Operators set paint flow with this knob, bare-handed or gloved. It turns a spindle and travels with it, 0.5 mm a turn, up to 2.25 mm backwards.

Datum: the dial's marked face, 21 mm across, with ten radial marks reaching its edge. A neck 9.9 mm in diameter stands 5.2 mm out of it. On the neck, from 3.4 to 4.7 mm, is a groove with an 8.4 mm root and a 1 mm O-ring; your knob must squeeze this ring at every setting, to resist vibration.

When shut, the spindle ends 7.4 mm from the datum. Its last 1.6 mm has two flats 4.45 mm apart on a 5.4 mm diameter, and it has an M3 thread, its mouth countersunk to 3.8 mm, for an 8 mm countersunk screw. The knob must not touch the dial when shut. Torque is up to 0.3 N·m. Solvent splashes are normal. The setting must be readable from behind. 1,200 a year.

The O-ring and the marks fix most of this anodised 6061 turning. A 10 mm bore squeezes the ring by 20%. The knob's front edge stands 0.8 mm from the dial when shut and 3.05 mm when fully open, still ahead of the groove at 3.4 mm.

The outside is 15 mm, which leaves 3 mm of each mark in view. A 1 mm dot on the end face, 6 mm from the axis, is read against them.

A smooth outside is too slippery. At 0.3 N·m and a friction of 0.2, a wet glove must pinch it with 0.3 / (0.2 × 0.015) = 100 N, and fingers manage about 60 N. So a straight knurl of 0.8 mm pitch runs along the knob, 0.3 mm deep and 15 mm across the crests. At 60 N it must hold like a friction of 0.3 / (60 × 0.015) = 0.33. Its 45° flanks hold (1 + 0.2) / (1 − 0.2) = 1.5 times the force that presses on them, so a tenth of the pinch on them is enough: 0.1 × 1.5 + 0.9 × 0.2 = 0.33. The outer chamfers are 0.4 mm, so the grooves run out before the end faces.

The bore is 5.2 mm deep and leaves 0.8 mm beyond the neck when shut. In its floor a milled slot, 4.5 mm wide and 1.4 mm deep, drives the spindle's flats, so the screw only clamps. The cutter leaves round ends. At 7.8 mm long the slot has 3.3 mm of straight side, more than the 3.1 mm width of the flats.

The remaining 1.6 mm of metal is countersunk to 6.8 mm, and the screw head lies flush.

The part in FreeCAD (millimetres):

```python
"""Knob. x runs backwards from its front edge, which stands 0.8 mm behind the dial's marked face when shut."""

import FreeCAD as App
import Part
from FreeCAD import Vector
from math import radians, tan

BODY_L = 39.5
KNOB_END = 65.5
SEAT_ROOM = 0.8  # gap between the dial and the shut knob, for tolerances of 0.6 in all and for the paint needle bedding into its seat
SCALE_X = 17
KNOB_BORE = 10
DIAL_L = 22.2
KNOB_D, KNOB_X = 15, BODY_L + SCALE_X + SEAT_ROOM
KNOB_L = KNOB_END - KNOB_X
KNURL_GROOVES, KNURL_H = 60, 0.3  # a straight knurl of 0.8 mm pitch, for wet gloves
KNOB_FLOOR = DIAL_L - SCALE_X
DRIVE_H = 1.4
DRIVE_AF = 4.5
DRIVE_SLOT_L = 7.8
KNOB_HOLE_D, SINK_D, INDEX_R = 4, 6.8, 6  # countersunk for an ISO 10642 M3 head
INDEX_D, INDEX_DEPTH, INDEX_POINT = 1, 0.2, 118

ORIGIN = Vector(0, 0, 0)
X_AXIS = Vector(1, 0, 0)


def prism(points, length):
    """Closed polygon extruded along x."""
    return Part.Face(Part.makePolygon(points + points[:1])).extrude(X_AXIS * length)


def turned(points):
    """Closed polygon revolved about the x axis."""
    return Part.Face(Part.makePolygon(points + points[:1])).revolve(ORIGIN, X_AXIS, 360)


# turned body, chamfered past the knurl's roots at both ends, and its cup, chamfered at the front
chamfer = KNURL_H + 0.1
knob = turned(
    [
        Vector(KNOB_FLOOR, 0, 0),
        Vector(KNOB_FLOOR, KNOB_BORE / 2, 0),
        Vector(0.2, KNOB_BORE / 2, 0),
        Vector(0, KNOB_BORE / 2 + 0.2, 0),
        Vector(0, KNOB_D / 2 - chamfer, 0),
        Vector(chamfer, KNOB_D / 2, 0),
        Vector(KNOB_L - chamfer, KNOB_D / 2, 0),
        Vector(KNOB_L, KNOB_D / 2 - chamfer, 0),
        Vector(KNOB_L, 0, 0),
    ]
)

# knurl: 90 degree grooves, each cut by a square bar on its corner
bar = prism(
    [
        Vector(0, KNOB_D / 2 + KNURL_H, 0),
        Vector(0, KNOB_D / 2, KNURL_H),
        Vector(0, KNOB_D / 2 - KNURL_H, 0),
        Vector(0, KNOB_D / 2, -KNURL_H),
    ],
    KNOB_L,
)
knurl = [
    bar.rotated(ORIGIN, X_AXIS, (i + 0.5) * 360 / KNURL_GROOVES)
    for i in range(KNURL_GROOVES)
]
knob = knob.cut(Part.makeCompound(knurl))

# drive slot in the floor of the cup
r = DRIVE_AF / 2
y = DRIVE_SLOT_L / 2 - r
a = Vector(KNOB_FLOOR, -y, -r)
b = Vector(KNOB_FLOOR, y, -r)
c = Vector(KNOB_FLOOR, y, r)
d = Vector(KNOB_FLOOR, -y, r)
slot = Part.Wire(
    [
        Part.LineSegment(a, b).toShape(),
        Part.Arc(b, Vector(KNOB_FLOOR, y + r, 0), c).toShape(),
        Part.LineSegment(c, d).toShape(),
        Part.Arc(d, Vector(KNOB_FLOOR, -y - r, 0), a).toShape(),
    ]
)
drive = Part.Face(slot).extrude(X_AXIS * DRIVE_H)
knob = knob.cut(drive)

# screw hole, countersunk from the rear
hole = Part.makeCylinder(KNOB_HOLE_D / 2, KNOB_L, ORIGIN, X_AXIS)
sink = Part.makeCone(SINK_D / 2, 0, SINK_D / 2, Vector(KNOB_L, 0, 0), -X_AXIS)
knob = knob.cut(hole).cut(sink)

# index dot, drilled from the rear
tip = INDEX_D / 2 / tan(radians(INDEX_POINT / 2))
index_dot = turned(
    [
        Vector(0.6, 0, 0),
        Vector(0.6, 0, INDEX_D / 2),
        Vector(-INDEX_DEPTH, 0, INDEX_D / 2),
        Vector(-INDEX_DEPTH - tip, 0, 0),
    ]
)
index_dot.translate(Vector(KNOB_L, 0, -INDEX_R))

result = knob.cut(index_dot).removeSplitter()
Part.show(result)
```
